Two M3 screws cross a gearbox under the chassis plate of a toy-sized car. Their nuts sit on the inner side, in a 20 mm gap to the next gearbox's clamp, where a spanner is awkward. This part holds both nuts while the screws are driven from outside.

Requirements, measured from the midpoint between the screws:
- Screws 8.75 mm above and below; plain nuts, 5.5 mm across flats and 2.4 mm thick, which must bear on the flat clamp beside this part.
- The screws have a locking patch, so the nuts are dragged round all the way.
- Plate from 11.5 to 14.5 mm above, with a slot of 11.3 x 3.3 mm. The slot runs into the clamp's own; the gearbox with its two clamps, of the same 3 mm acrylic as the plate, leaves this part 3.3 mm at most. The plate may come out up to 0.3 mm thicker, and the nuts must still meet the screws.
- The part, with its nuts, is put in from above and waits there with no hand on it.
- A disc of 30 mm diameter turns with the wheel, its axis 20.6 mm ahead of the datum and level with it. It lies 3.1 to 5.1 mm from the clamp's face, with 0.2 mm of end play each way, and must not be touched.
- Yearly need: 4,000.

Both nuts go into one flat piece, so neither can turn without turning the whole piece against its slot and the other screw. It is laser-cut from 3 mm acrylic, a process that cuts hexagons as easily as round holes.

The hexagons are 5.7 mm across flats, 0.2 mm over the nut. The nuts are 2.4 mm thick and the sheet 3 mm, so they can lie against the clamp without standing out on the other side. Glue keeps them from falling out before the screws arrive.

The body is 11 mm wide for the 11.3 mm slot, which leaves at least 2.2 mm of acrylic beside each hexagon. A head of 18 x 4 mm hangs on the plate. Its underside is 14.8 mm above the datum, 0.3 mm higher than the nominal plate. A thicker plate therefore does not lift the nuts off the screws' line; with a nominal one, the screws raise the keeper a little as they enter.

With straight edges, the keeper could rub the wheel's disc. Its edge would be 5.5 mm from the datum and the disc's rim is at 5.6 mm, a gap of 0.1 mm, but the slot lets the keeper shift 0.15 mm; the 0.1 mm between their faces is less than the disc's end play. Both long edges therefore have a relief 0.5 mm deep, with rounded ends, over the 10 mm centred on the datum, which stops short of the hexagons. The gap is then 0.6 mm, and 0.45 mm when the keeper has shifted. Above and below the relief, where the rim curves away, at least 0.7 mm is left.

Thick sheet also spoils the fit in the slot. If the clamps and the keeper come out 0.3 mm thicker like the plate, 2.7 mm is left for a keeper of 3.3 mm. So the keeper's sheet is gauged before cutting and is 3.05 mm thick at most. The clamps' designer is asked for the same limit, which leaves the keeper at least 3.2 mm.

CAD program (CadQuery, mm):

```python
"""Nut keeper."""

import math

import cadquery as cq

BOX_H = 23
BOLT_PITCH = 17.5
ACRYLIC = 3  # sheet gauged before cutting, 3.05 at most
HOLDER_HEAD_W = 18
HOLDER_HEAD_H = 4
HOLDER_FOOT = 5
KEEPER_W = 11
KEEPER_DROP = 0.3
RELIEF_L = 10
RELIEF_DEPTH = 0.5
NUT_FLATS = 5.5
NUT_PLAY = 0.2


def tee(width, head):
    """Outline of what hangs by its head in a slot of the plate; the origin lies between the motor screws."""
    foot = -BOLT_PITCH / 2 - HOLDER_FOOT
    top = head + HOLDER_HEAD_H
    points = [
        (-width / 2, foot),
        (width / 2, foot),
        (width / 2, head),
        (HOLDER_HEAD_W / 2, head),
        (HOLDER_HEAD_W / 2, top),
        (-HOLDER_HEAD_W / 2, top),
        (-HOLDER_HEAD_W / 2, head),
        (-width / 2, head),
        (-width / 2, foot),
    ]
    return cq.Sketch().polygon(points).vertices("<Y or >Y").fillet(2)


def make_nut_keeper():  # carries both nuts of a gearmotor and stops them turning
    return (
        cq.Workplane("XY")
        .placeSketch(tee(KEEPER_W, BOX_H / 2 + ACRYLIC + KEEPER_DROP))
        .extrude(ACRYLIC)
        .pushPoints([(0, -BOLT_PITCH / 2), (0, BOLT_PITCH / 2)])
        .polygon(6, (NUT_FLATS + NUT_PLAY) / math.cos(math.pi / 6))
        .cutThruAll()
        # reliefs that keep the long edges clear of the wheel's disc
        .pushPoints([(-KEEPER_W / 2, 0), (KEEPER_W / 2, 0)])
        .slot2D(RELIEF_L, 2 * RELIEF_DEPTH, 90)
        .cutThruAll()
    )


result = make_nut_keeper()
```
